We need the right outer skin of a patrol robot's shell. Datum: the floor under mid-wheelbase; x outward, y rearward, z up.

The skin stands at x 408. Its front edge meets the front skin at y −633 (z 398 to 500), its rear edge the tail skin at y 527 (z 425 to 530). Above, a shoulder rises inward at 12° to the deck's lip at x 340. Two antennas stand square on the shoulder, with 15.9 mm threads, at (x, y) 360, 222 and 372, 484.

An outer panel lies against the skin on six M6 studs with 7.5 mm weld flanges, at (y, z) −540, 465; −220, 470; 260, 470; 400, 495; −100, 140; 160, 140. Its key switch, with a 27 mm nut, reaches 26 inward at −89, 208.

Tyres 300 × 100 turn at x 398, y ±380, z 150. Outdoors; 60 a year.

A long skin with one crease and straight edges suits the laser and the press brake, so I make side and shoulder in one piece of 2 mm 5052. It welds to the rest of the shell and is coated with it.

Between the wheels the sheet drops as an apron from y −160 to 210, down to z 108. That leaves 70 mm to the front tyre and 20 to the rear one. The apron's upright edges are turned in as far as x 340, and its lower edge by 24, so that it does not flap and shows no raw edge. Over the rear tyre the cut slants up, about 34 mm off the tread.

The stud holes are 9.5, so the studs' weld flanges sink in and the outer panel lies flat. A 224 × 140 window with 32 mm corners, centred at z 230, passes the key switch and its nut. The antenna holes are 16.4, cut in the shoulder.

The model, in CadQuery:

```python
"""Right side. It is drawn with x outward, then mirrored: the finished solid stands at x -408, and outward is -x."""

import math
import cadquery as cq

SKIN = 2
SKIN_R = 3
SEAM_GAP = 0.15
SIDE_X, DECK_X, SKIRT_X = 408, 340, 315
FRONT_Y, FRONT_X, LAMP_SWEEP = -668, 245, 12
BROW_Z = 497
BROW_Y = -654
CHIN_Z = 398
CREASE_Y, CREASE_Z, CREASE_RISE, SHOULDER_SLOPE = -600, 501, 1.5, 12
DECK_Y, DECK_Z, DECK_RISE, DECK_END = -635, 532, 2, 420
TAIL_Y = 620
TAIL_TOP = 497
TAIL_SPLIT = 425
ARCH = [(480, TAIL_SPLIT), (210, 262), (210, 108), (-160, 108), (-160, 285), (-286, CHIN_Z)]
FLANK_STUDS, STUD_FLANGE = [(-540, 465), (-220, 470), (260, 470), (400, 495), (-100, 140), (160, 140)], (7.5, 0.8)
SIDE_WINDOW = (224, 140, 32)  # behind each flank, for its switch: length, height, radius
SHOULDER_ROD = (360, 222)
REAR_ROD = (372, 484)
CHAMBER_Z = 230


def sin(angle):
    return math.sin(math.radians(angle))


def cos(angle):
    return math.cos(math.radians(angle))


def tan(angle):
    return math.tan(math.radians(angle))


def block(xs, ys, zs):
    """A box between these limits, each given low to high."""
    size = [high - low for low, high in (xs, ys, zs)]
    return cq.Workplane("XY").box(*size, centered=False).translate((xs[0], ys[0], zs[0]))


def meet(*planes, **given):
    """The point on these planes that has the given x, y or z; three conditions in all."""
    rows = [(p.zDir, p.zDir.dot(p.origin)) for p in planes]
    rows += [(cq.Vector(*(float(a == name) for a in "xyz")), v) for name, v in given.items()]
    (a, p), (b, q), (c, r) = rows
    return (b.cross(c) * p + c.cross(a) * q + a.cross(b) * r) * (1 / a.dot(b.cross(c)))


def setback(angle):
    """How far a bend starts from the sharp outer corner."""
    return (SKIN_R + SKIN) * tan(angle / 2)


def bend(start, end, angle):
    """A bend inward from an edge of the flank, given as (y, z) points, counterclockwise seen from outside."""
    outer, inner = SKIN_R + SKIN, SKIN_R

    def at(radius, turn):
        return (radius * cos(turn) - outer, radius * sin(turn))

    plane = cq.Plane((SIDE_X, *start), (1, 0, 0), (0, end[0] - start[0], end[1] - start[1]))
    return (
        cq.Workplane(plane)
        .moveTo(*at(outer, 0))
        .threePointArc(at(outer, angle / 2), at(outer, angle))
        .lineTo(*at(inner, angle))
        .threePointArc(at(inner, angle / 2), at(inner, 0))
        .close()
        .extrude(math.dist(start, end))
    )


# The shoulder's x runs along the crease, its y up the slope
SHOULDER = cq.Plane(
    (SIDE_X, CREASE_Y, CREASE_Z),
    (0, 1, tan(CREASE_RISE)),
    (tan(SHOULDER_SLOPE), -tan(CREASE_RISE), 1),
)
DECK = cq.Plane((0, DECK_Y, DECK_Z), (1, 0, 0), (0, -tan(DECK_RISE), 1))
DECK_EDGE = meet(DECK, x=0, y=DECK_END)
SLOPE = cq.Plane(DECK_EDGE, (1, 0, 0), (0, DECK_EDGE.z - TAIL_TOP, TAIL_Y - DECK_END))
LAMP_FACET = cq.Plane((FRONT_X, FRONT_Y, 0), (0, 0, 1), (sin(LAMP_SWEEP), -cos(LAMP_SWEEP), 0))
BROW_LOW, BROW_TOP = cq.Vector(FRONT_X, FRONT_Y, BROW_Z), meet(DECK, x=FRONT_X, y=BROW_Y)
FRONT_CORNER, REAR_CORNER = meet(SHOULDER, LAMP_FACET, x=SIDE_X), meet(SHOULDER, SLOPE, x=SIDE_X)
CORNER_BROW = cq.Plane(BROW_LOW, FRONT_CORNER - BROW_LOW, (FRONT_CORNER - BROW_LOW).cross(BROW_TOP - BROW_LOW))
LIP_FRONT, LIP_REAR = meet(SHOULDER, CORNER_BROW, x=DECK_X), meet(SHOULDER, SLOPE, x=DECK_X)
ROD_HOLE = 16.4


def on_shoulder(point):
    local = SHOULDER.toLocalCoords(point)
    return (local.x, local.y)


def flank():
    """The upright sheet, with its edges set back for the bends, and the flanges around its lower lobe."""
    fold = math.degrees(SHOULDER.zDir.getAngle(cq.Vector(1, 0, 0)))
    back = setback(90)

    # The ends butt against the skins of the fascia and the tail cap
    front = FRONT_CORNER.y + SKIN * cos(LAMP_SWEEP)
    tail_x, tail_y = SIDE_X - SKIRT_X, TAIL_Y - REAR_CORNER.y
    rear = REAR_CORNER.y - SKIN * tail_x / math.hypot(tail_x, tail_y)

    def top(y):
        return CREASE_Z + (y - CREASE_Y) * tan(CREASE_RISE) - setback(fold) / cos(CREASE_RISE)

    (y0, z0), (y1, z1), (_, low), _, (y4, z4), (y5, z5) = ARCH
    lobe = [
        (y1 - back, z1 - back * (z0 - z1) / (y0 - y1)),
        (y1 - back, low + back),
        (y4 + back, low + back),
        (y4 + back, z4 - back * (z5 - z4) / (y4 - y5)),
    ]
    outline = [(front, top(front)), (rear, top(rear)), (rear, TAIL_SPLIT), ARCH[0], *lobe, ARCH[-1], (front, CHIN_Z)]
    sheet = (
        cq.Workplane("YZ", origin=(SIDE_X, 0, 0))
        .polyline(outline)
        .close()
        .extrude(-SKIN)
    )
    stud_holes = (
        cq.Workplane("YZ", origin=(SIDE_X, 0, 0))
        .pushPoints(FLANK_STUDS)
        .circle(STUD_FLANGE[0] / 2 + 1)
        .extrude(-SKIN)
    )
    length, height, radius = SIDE_WINDOW
    window = (
        cq.Workplane("YZ", origin=(SIDE_X, 0, CHAMBER_Z))
        .rect(length, height)
        .extrude(-SKIN)
        .edges("|X")
        .fillet(radius)
    )
    sheet = sheet.cut(stud_holes).cut(window)

    # The flanges stop short of each other for weld seams
    seam = SKIN + SEAM_GAP
    deep, shallow = (SKIRT_X + 25, SIDE_X - back), (SIDE_X - 24, SIDE_X - back)
    return (
        sheet
        .union(bend(lobe[1], lobe[0], 90))
        .union(bend(lobe[2], lobe[1], 90))
        .union(bend(lobe[3], lobe[2], 90))
        .union(block(deep, (y1 - SKIN, y1), (low + seam, z1)))
        .union(block(shallow, (y4 + seam, y1 - seam), (low, low + SKIN)))
        .union(block(deep, (y4, y4 + SKIN), (low + seam, z4)))
    )


def shoulder():
    """The sloping flange on top, with its bend and the holes for the rods."""
    fold = math.degrees(SHOULDER.zDir.getAngle(cq.Vector(1, 0, 0)))
    back = setback(fold)
    front, rear, lip_rear, lip_front, brow = [
        on_shoulder(p)
        for p in (
            meet(SHOULDER, x=SIDE_X, y=FRONT_CORNER.y + 3),
            REAR_CORNER,
            LIP_REAR,
            LIP_FRONT,
            meet(SHOULDER, CORNER_BROW, x=SIDE_X - 28),
        )
    ]
    bend_front = front[0] + (brow[0] - front[0]) * back / brow[1]
    bend_rear = rear[0] + (lip_rear[0] - rear[0]) * back / lip_rear[1]
    rods = [on_shoulder(meet(SHOULDER, x=x, y=y)) for x, y in (SHOULDER_ROD, REAR_ROD)]

    sheet = (
        cq.Workplane(SHOULDER)
        .polyline([(bend_front, back), (bend_rear, back), lip_rear, lip_front, brow])
        .close()
        .extrude(-SKIN)
    )
    rod_holes = cq.Workplane(SHOULDER).pushPoints(rods).circle(ROD_HOLE / 2).extrude(-SKIN)

    def below_crease(along):
        return (
            CREASE_Y + along * cos(CREASE_RISE) + back * sin(CREASE_RISE),
            CREASE_Z + along * sin(CREASE_RISE) - back * cos(CREASE_RISE),
        )

    return sheet.cut(rod_holes).union(bend(below_crease(bend_rear), below_crease(bend_front), fold))


def make_right_side():
    return flank().union(shoulder()).mirror("YZ")


result = make_right_side()
```
